Design the left side of a wall-hung bathroom cabinet, 4,000 a year. Measure from its lower rear corner, on the inner face.

The basin rests on its top, 450 up. Drawer fronts close over its front edge on 2 mm buffers, with their backs 437 from the wall. The inside is 564 wide and the outside 600. An 18 bottom lies flush with the underside. Four 18 x 70 rails butt against the inner face: two at the wall, lower edges 30 and 270 up, and two with their fronts 420 from the wall, lower edges 165 and 380 up.

Runners take 4 mm screws 104, 264 and 392 from the wall, at heights 83 and 301. A hanger takes six, at 32, 70 and 108, heights 394 and 430. It passes on about 0.9 kN down and 1 kN forward. The room is steamy, and the outer face shows as oak.

The width fixes an 18 thick board. I take moisture-resistant MDF with oak decor, cut on a CNC router. It is 434 x 449, because the front and lower edges each get a 1 mm band afterwards. The rear edge is against the wall and the top is under the basin, so those are only varnished.

The boards, runners and hanger all join on the inner face, so every hole is drilled from that side in one set-up. Twelve 8 mm dowel holes take the bottom and rails. They are 12 deep and leave 6, so the decor outside isn't disturbed. Each rail gets two, 32 apart, which also stops it turning. The bottom gets four, spread over its depth.

Twelve 2.8 pilots, 14 deep, place the runners and hanger without measuring. The hanger's two forces add up to about 1.3 kN, or some 220 N a screw on average and more on the outer ones. They act mainly across the screws, which suits MDF better than pulling them out.

CAD program (OpenSCAD, mm):

```openscad
// Left side.

$fn = 96;

HEIGHT = 450;
BOARD = 18;
BAND = 1;
DEPTH = 435;
PANEL = DEPTH - BAND;
RAIL_H = 70;
SETBACK = 15;
RAILS = [
    ["Top rail-1", SETBACK - DEPTH, HEIGHT - RAIL_H],
    ["Rail-1", SETBACK - DEPTH, 165],
    ["Rail-2", -BOARD, 30],
    ["Hanging rail-1", -BOARD, 270]
]; // face and lower edge
DOWEL = [8, 12, 20];
GRID = 32; // cabinet makers' hole pitch
RAIL_DOWELS = [for (k = [-1, 1]) RAIL_H / 2 + k * GRID / 2];
BOTTOM_DOWELS = [for (k = [-5, -2, 2, 5]) PANEL / 2 + k * GRID];
SIDE_DOWELS = concat(
    [for (y = BOTTOM_DOWELS) [-y, BOARD / 2]],
    [for (rail = RAILS, z = RAIL_DOWELS) [rail[1] + BOARD / 2, rail[2] + z]]
);
PILOT = 2.8;
PILOT_DEEP = 14;
FRONT_H = 192;
FINGER_GAP = 26;
LEVELS = [0, FRONT_H + FINGER_GAP];
BUFFER_H = 2;
RUNNER_L = 350;
CABINET_HOLES = [37, 165, 325];
BOX_L = 366;
BOX_H = 110;
BOX_Z = 28;
BOX_FRONT = -DEPTH - BUFFER_H;
BOX_MID = BOX_FRONT + BOX_L / 2;
RUNNER_Y = BOX_MID - RUNNER_L / 2;
RUNNER_Z = BOX_Z + BOX_H / 2;
HANGER_Y = -70;
HANGER_Z = 412;
HANGER_SCREWS = [for (y = [-38, 0, 38], z = [-18, 18]) [y, z]];
SIDE_PILOTS = concat(
    [for (level = LEVELS, y = CABINET_HOLES) [RUNNER_Y + y, level + RUNNER_Z]],
    [for (screw = HANGER_SCREWS) [HANGER_Y, HANGER_Z] + screw]
);
eps = 0.01;

module holes(points, d, depth) {
    for (p = points)
        translate([p[0], p[1], -depth])
            cylinder(d = d, h = depth + eps);
}

// a board lies with its worked face on z = 0
module side() {
    difference() {
        translate([-PANEL, BAND, -BOARD])
            cube([PANEL, HEIGHT - BAND, BOARD]);
        holes(SIDE_DOWELS, DOWEL[0], DOWEL[1]);
        holes(SIDE_PILOTS, PILOT, PILOT_DEEP);
    }
}

side();
```
